A short post is wanted between a drone's printed arm block and the plate above it. Take the block's flat top as zero.

Below zero is an M4 threaded insert, 5 mm across and 6 mm long. Under it lies the arm, a tube tilted by 10° with a 3.4 mm upright hole in its upper wall. The post should also lock that tube, but its bore carries cables and begins 8.5 mm down on the post's axis, so nothing may stand more than 0.3 mm into it.

Above, the plate's underside is at 12 mm. It has a round seat, 7.3 mm across and 1.75 mm deep, and an M3 screw comes down through it, reaching 5.75 mm into the post.

When the arm is knocked, the plate pushes sideways with 195 N at about 12.9 mm. The block is PETG, so keep the lasting pressure on it below 10 MPa. Its top is free for 9 mm around the axis. Tightening torque is 0.5 N m. Outdoors; 120 a year.

The side force makes 195 x 12.9 = 2.5 N m at the block, which tries to lift the post's foot. A hexagon foot 12 mm across flats has a half-width of 6 mm, so the lift is 420 N. Tightening to 0.5 N m gives 0.5/(0.2 x 0.004) = 625 N, so the foot does not tip. Tightened, it presses the plastic with 625/105 mm² = 6 MPa. A knock presses harder on one edge for a moment, which is to be tested. The hexagon also takes the spanner.

The post is turned from aluminium 6061-T6 hexagon bar, since every other feature is round about one axis. The 7 mm shank sees 60 MPa just above the foot, where a 0.6 mm fillet eases the corner. Preload puts about 88 MPa in the 3 mm undercut below the foot, which is the thinnest loaded section.

The M4 stud continues as a 3 mm pin that ends 8.5 mm down, flush with the tube's bore on the axis; the tilt leaves one edge about 0.2 mm inside. The top is tapped M3, 7 mm deep, and stands 1.75 mm into the plate's seat. It is anodised for outdoor use.

The part in CadQuery (millimetres):

```python
"""Standoff. Hands the arm's moment to the top plate. Its wide foot spares the plastic, and its stud ends in a pin that locks the tube."""

import math
import cadquery as cq

M3_CORE = 2.5
M4_INSERT_L = 6
SEAT_H = 1.75
TOP_GAP = 12
STANDOFF_D, STANDOFF_AF, STANDOFF_FOOT = 7, 12, 2.5  # carries the top plate over its gap
STANDOFF_FILLET, STANDOFF_CHAMFER, STANDOFF_THREAD_L, STANDOFF_DRILL_L = 0.6, 0.2, 7, 8.5
STUD_D = 4
UNDERCUT_W = 1.5
PIN_D = 3
PIN_DROP = 8.5
STANDOFF_H = TOP_GAP + SEAT_H

shank, stud, pin, c = STANDOFF_D / 2, STUD_D / 2, PIN_D / 2, STANDOFF_CHAMFER
drill_point = M3_CORE / 2 / math.tan(math.radians(59))
foot = cq.Workplane("XY").polygon(6, STANDOFF_AF / math.cos(math.radians(30))).extrude(STANDOFF_FOOT)
standoff = (
    cq.Workplane("XZ")
    .polyline([
        (0, -PIN_DROP), (pin - c, -PIN_DROP), (pin, c - PIN_DROP), (pin, pin - stud - M4_INSERT_L),
        (stud, -M4_INSERT_L), (stud, -UNDERCUT_W), (pin, -UNDERCUT_W), (pin, 0),
        (shank, 0), (shank, STANDOFF_H - c), (shank - c, STANDOFF_H), (M3_CORE / 2, STANDOFF_H),
        (M3_CORE / 2, STANDOFF_H - STANDOFF_DRILL_L),
        (0, STANDOFF_H - STANDOFF_DRILL_L - drill_point),
    ])
    .close()
    .revolve(360, (0, 0, 0), (0, 1, 0))
    .union(foot)
    .edges("%CIRCLE")
    .edges(cq.selectors.NearestToPointSelector((0, 0, STANDOFF_FOOT)))
    .fillet(STANDOFF_FILLET)
    .faces(">Z")
    .workplane(origin=(0, 0, STANDOFF_H))
    .hole(3, STANDOFF_THREAD_L)
)

result = standoff
```
